- Lower web of the welded box at the root of a camera crane's boom. It ties the two side plates together.
- The sides are 15 mm aluminium plates, 160 mm apart inside.
- It runs between two upright end plates, 660 mm apart, and follows the sides' lower edges, which drop 50 mm over that length.
- In a hard stop of the carriage, side force and twist load it with about 1.5 kN in its own plane.
- The crane works outdoors at times, and every kilogram on the boom counts.
- Two a year.

The load is small, so the web can be thin and open. I use 6 mm 6061, laser-cut, which still takes a sound fillet weld to a 15 mm side. It is a plain rectangle, 160 mm wide to fill the gap between the sides.

Along the slope the distance is 661.9 mm. Square-cut ends would jam their corners against the upright plates, so the web is 661.2 mm long and just clears them. That saves bevelling, and only the long edges are welded.

Three 90 mm holes on the centreline, 170 mm apart, take out 0.3 kg of 1.7 and drain the middle of the web. Beside a hole 70 × 6 mm remains, and 1.5 kN over 420 mm² is under 4 MPa.

Those holes alone don't drain the ends. The web runs on for 115 mm past the last hole, and with the boom level water would stand almost 9 mm deep at the low end; the gap of 0.1 mm there soon closes with paint or dirt. With the boom raised, the other end would hold it. So each end has a half-round notch of 10 mm radius, on the centreline. It is open right up to the upright plate and empties the corner at any slope, where a hole further in would leave a strip of water behind it.

CAD program (CadQuery, mm):

```python
"""Hub bottom."""

import math
import cadquery as cq

HUB_Y, HUB_T, HUB_WEB_T = 95, 15, 6
HUB_BACK, HUB_BACK_T, HUB_FRONT = -150, 20, 545
HUB_BACK_Z, ARM_Z = (-280, 95), (-330, 36)
FLANGE_T = 15

HUB_X = (HUB_BACK + HUB_BACK_T, HUB_FRONT - FLANGE_T)
HUB_BOTTOM = ((HUB_X[0], HUB_BACK_Z[0]), (HUB_X[1], ARM_Z[0]))


def web_length(line, thickness):
    """A web along line, short enough for its square ends to stay between the flanges."""
    (x0, z0), (x1, z1) = line
    return round(math.hypot(x1 - x0, z1 - z0) - 2 * thickness * abs(z1 - z0) / (x1 - x0), 1) - 0.2


length = web_length(HUB_BOTTOM, HUB_WEB_T / 2)

web = (
    cq.Workplane("XY")
    .box(length, 2 * (HUB_Y - HUB_T), HUB_WEB_T)
    .faces(">Z")
    .workplane(origin=(0, 0, 0))
    .pushPoints([(-170, 0), (0, 0), (170, 0)])
    .hole(90)
    .pushPoints([(-length / 2, 0), (length / 2, 0)])
    .hole(20)  # half-round notches that drain the ends
)

result = web
```
